Background: a depth micrometer is read where the edge of its turning thimble crosses a fixed scale. This part carries that scale, and is turned to set zero. Heights are from the top of the stem's collar.

- Stem barrel: 12.94 mm diameter, with 32.0 mm between the collar and a 14 mm flange above.
- The part must turn, and slide 0.2 mm each way from mid-position.
- A leaf spring in the barrel presses outwards on it with 60 N.
- Thimble: bore 15.1 mm. Its edge is at 28.0 mm for reading 0 and 3.0 mm for reading 25, and moves 0.5 mm a turn.
- Marks every 0.5 mm, with whole and half millimetres easy to tell apart.
- A hook wrench turns it with a pin 1 mm square and 0.9 mm long, at any reading from 0 to 25.
- Handled with oily fingers. Quantity: 3,000 a year.

Between a 12.94 mm barrel and a 15.1 mm thimble there is room for one thin tube. It is 14.8 mm outside, 0.15 mm clear of the thimble at each side, and 13.0 mm inside, so the wall is 0.9 mm. Its 31.6 mm length leaves the 0.2 mm of setting travel at each end.

It is turned from 11SMnPb30, bored, drilled, engraved and satin chromed against rust and glare.

In mid-position the foot is 0.2 mm above the collar, so the ticks run from 2.8 mm (reading 25) to 27.8 mm (reading 0) above the foot. Whole millimetres lie on one side of the datum line and halves on the other; every fifth whole tick is longer. A 60° vee cut 0.14 mm deep gives lines 0.16 mm wide.

The 1.6 mm wrench hole is opposite the scale and 1.5 mm above the foot, so the thimble leaves it open even at reading 25.

The model, in FreeCAD:

```python
"""Sleeve."""

from math import radians, tan

import FreeCAD as App
import Part
from FreeCAD import Vector

STROKE = 25
PITCH = 0.5
EDGE = 0.3
TICK_DEPTH, TICK_VEE, LONG_EVERY = 0.14, 60, 5
TICK_W = 2 * TICK_DEPTH * tan(radians(TICK_VEE / 2))
WRENCH_D = 1.6
BASE_H = 16.5
COLLAR_H = 20
BARREL_D = 13
STEM_H = 52
SLEEVE_D, SLEEVE_HOLE_Z = 14.8, 1.5
SLEEVE_SET = 0.2  # it is set this far up or down, to bring its ticks to the thimble's edge
SLEEVE_Z, SLEEVE_L = COLLAR_H + SLEEVE_SET, STEM_H - COLLAR_H - 2 * SLEEVE_SET
HALF_ARC, WHOLE_ARC, LONG_ARC = 12, 16, 24  # degrees that the sleeve's ticks span
THIMBLE_Z = 39.5
SCALE_Z = THIMBLE_Z - BASE_H - SLEEVE_Z  # the 25 mm tick, above the sleeve's foot

ORIGIN, UP = Vector(0, 0, 0), Vector(0, 0, 1)


def section(*points):
    """Half the section of a turned piece, from (diameter, height) points."""
    corners = [Vector(d / 2, 0, z) for d, z in points]
    return Part.Face(Part.makePolygon(corners + corners[:1]))


def sleeve_ticks():
    """Height and arc from the datum line of each tick: millimetres to one side, halves to the other."""
    wholes = [(SCALE_Z + k, WHOLE_ARC if k % LONG_EVERY else LONG_ARC) for k in range(STROKE + 1)]
    return wholes + [(SCALE_Z + k + PITCH, -HALF_ARC) for k in range(STROKE)]


sleeve = section(
    (BARREL_D + 2 * EDGE, 0), (SLEEVE_D, 0), (SLEEVE_D, SLEEVE_L - EDGE), (SLEEVE_D - 2 * EDGE, SLEEVE_L),
    (BARREL_D, SLEEVE_L), (BARREL_D, EDGE)).revolve(ORIGIN, UP, 360)
wrench_hole = Part.makeCylinder(WRENCH_D / 2, SLEEVE_D, Vector(0, 0, SLEEVE_HOLE_Z), Vector(0, -1, 0))
sleeve = sleeve.cut(wrench_hole)

# The datum line and the scale lie opposite the wrench hole
vee = [
    Vector(x, SLEEVE_D / 2 + y, SCALE_Z - 1)
    for x, y in [(0, -TICK_DEPTH), (TICK_W, TICK_DEPTH), (-TICK_W, TICK_DEPTH)]
]
datum_line = Part.Face(Part.makePolygon(vee + vee[:1])).extrude(Vector(0, 0, STROKE + 2))
sleeve = sleeve.cut(datum_line)

mouth = SLEEVE_D + 2 * TICK_DEPTH
tick = section((SLEEVE_D - 2 * TICK_DEPTH, 0), (mouth, -TICK_W), (mouth, TICK_W))
ticks = [
    tick.revolve(ORIGIN, UP, abs(arc))
    .rotated(ORIGIN, UP, 90 + min(arc, 0))
    .translated(Vector(0, 0, z))
    for z, arc in sleeve_ticks()
]
sleeve = sleeve.cut(ticks)

result = sleeve
Part.show(result)
```
